- Closes the gap round a robot joint through which a wrench tightens the coupling screws.
- The gap is 4 mm wide. On one side is the joint's barrel, 116 mm across; on the other the next link, 115 to 124 mm across. At the elbow the link's edge is a second rubber band, 5 mm wide and about 118 mm across, on a seat of 112 mm.
- Its floor is a smooth plastic ring, 112 mm in diameter.
- Barrel and link turn against each other, up to a full turn each way.
- It is slipped over the barrel before the joint is coupled, waits there, and goes into the gap once the coupling screws are tight. For service it comes off by hand.
- It keeps out dust and splashed water, and meets greasy fingers.
- Outside limit once fitted: 120 mm.
- 9,000 a year.

Both neighbours are in place when this part goes into the gap, so it waits on the barrel, stretched, and is rolled down from there. A plain endless band in NBR does that, and NBR tolerates grease. A new one goes on with the joint still coupled: the tool is taken off, and the band is drawn over the arm from that end. The longest way round is aslant over a large joint and its cap, about 480 mm against the bore's 347 mm; NBR bears that stretch of just under 40% for a moment.

The bore is 110.5 mm, 1.5 mm under its seat. That stretch of 1.4% holds the band without clips or adhesive, yet it can be rolled off by hand.

It is 4 mm wide, as wide as the gap, so its flanks close against barrel and link. The outside is 116.6 mm as moulded and grows to about 118 mm when stretched, a millimetre proud of the barrel. The two outer edges are rounded 0.5 mm.

The section has no undercut, so a simple compression mould makes it.

The model, in CadQuery:

```python
"""Large sealing band. Stretched over the sliding ring, it fills the wrench gap."""

import cadquery as cq

RING_WALL = 1  # sliding ring
BAND_STRETCH = 1.5  # a rubber band's bore is so much under its seat

nose, gap = 116, 4
# gear unit, size 25
gear_d = 110
ring_d = gear_d + 2 * RING_WALL

bore = ring_d - BAND_STRETCH
outside = nose + 0.6

band = (
    cq.Workplane("XY")
    .circle(outside / 2)
    .circle(bore / 2)
    .extrude(gap)
    .edges(cq.selectors.RadiusNthSelector(-1))
    .fillet(0.5)
)

result = band
```
